Design the small gear that drives a crane's travel wheels. One part should serve both the bridge and the trolley.

- Bridge wheel: 48 straight teeth, module 2.5, 20°, at 81.25 mm between axes. Trolley wheel: 40 such teeth at 71.25 mm. Both are hardened stainless steel.
- Datum: the inner edge of the wheel's teeth, which reach from z 0 to 14.
- Shaft: 20 mm, free from z −12 to 15, with a 6 × 6 × 25 key centred at z 1.5. A shoulder stops the part at one end; nothing holds it at the other.
- At z below 0 the wheel's tread comes within 31 mm of the shaft's axis. On the trolley the flat underside of the girder's flange comes closer: from z −1.5 down it passes 19.25 mm from the axis.
- Torque: 18 N m running, 33 N m at starts.
- The gears run open in a cleanroom, with hardly any grease. Wear should fall on this part, not on the wheels.
- 20 a year.

Both centre distances lead to the same gear: 2 × 81.25 / 2.5 − 48 = 17 teeth, and 2 × 71.25 / 2.5 − 40 = 17. So one part does fit both.

Phosphor bronze runs against hardened steel with little grease, and as the softer partner it takes the wear. At a start the teeth carry 33 / 0.02125 = 1,550 N. Over 14 mm of width, with a form factor of 0.30, that bends them with about 148 MPa.

The teeth are 15 mm wide and cover the wheel's 14. Behind them a 12 mm hub gives the key its full length and room for an M5 set screw, which holds the free end. The screw sits opposite the keyway. The hub's 35 mm diameter is below the tooth roots at 36.25, so the hob runs out over it, and it clears the tread easily. The girder's flange is the tight neighbour: 19.25 − 17.5 leaves 1.75 mm. So the set screw is 6 mm long and stays sunk in the hub's 7.5 mm wall. Between keyway and roots 5 mm of bronze remain. The blank is turned, hobbed, and then broached.

The part in CadQuery (millimetres):

```python
"""Travel pinion."""

import math
import cadquery as cq

CHAMFER = 0.5
KEY_WIDE = 6
KEY_HUB = 2.8
MODULE = 2.5
TEETH = 17
GEAR_WIDTH = 15
PINION_BORE = 20
PINION_HUB = 12
PINION_HUB_D = 35
PINION_SCREW = -6
BACKLASH = 0.06 * MODULE


def polar(radius, angle):
    return radius * math.cos(math.radians(angle)), radius * math.sin(math.radians(angle))


# 20 degree involute teeth, with a tooth on +x
pitch = MODULE * TEETH / 2
pressure = math.radians(20)
base, root, tip = pitch * math.cos(pressure), pitch - 1.25 * MODULE, pitch + MODULE
foot = max(base, root)
middle = (foot + tip) / 2


def flank(tooth, side, r):
    roll = math.acos(min(base / r, 1))
    half = math.pi / 2 / TEETH - BACKLASH / 2 / pitch + math.tan(pressure) - pressure - math.tan(roll) + roll
    return polar(r, tooth * 360 / TEETH + side * math.degrees(half))


outline = cq.Workplane("XY").moveTo(*flank(0, -1, root))
for k in range(TEETH):
    if k:
        outline = outline.lineTo(*flank(k, -1, root))
    outline = (
        outline.lineTo(*flank(k, -1, foot))
        .threePointArc(flank(k, -1, middle), flank(k, -1, tip))
        .lineTo(*flank(k, 1, tip))
        .threePointArc(flank(k, 1, middle), flank(k, 1, foot))
        .lineTo(*flank(k, 1, root))
    )
teeth = outline.close().extrude(GEAR_WIDTH)

hub = (
    cq.Workplane("XY", origin=(0, 0, -PINION_HUB))
    .circle(PINION_HUB_D / 2)
    .extrude(PINION_HUB)
    .faces("<Z")
    .chamfer(CHAMFER)
)

# The bore, with a lead-in at both ends
bore_r = PINION_BORE / 2
bore = (
    cq.Workplane("XZ")
    .polyline([
        (0, -PINION_HUB),
        (bore_r + CHAMFER, -PINION_HUB),
        (bore_r, -PINION_HUB + CHAMFER),
        (bore_r, GEAR_WIDTH - CHAMFER),
        (bore_r + CHAMFER, GEAR_WIDTH),
        (0, GEAR_WIDTH),
    ])
    .close()
    .revolve(360, (0, 0), (0, 1))
)

keyway = cq.Workplane("XY", origin=(0, 0, -PINION_HUB)).box(
    bore_r + KEY_HUB, KEY_WIDE, PINION_HUB + GEAR_WIDTH, centered=(False, True, False)
)

screw = cq.Workplane("YZ", origin=(0, 0, PINION_SCREW)).circle(5 / 2).extrude(-PINION_BORE)

result = teeth.union(hub).cut(bore).cut(keyway).cut(screw)
```
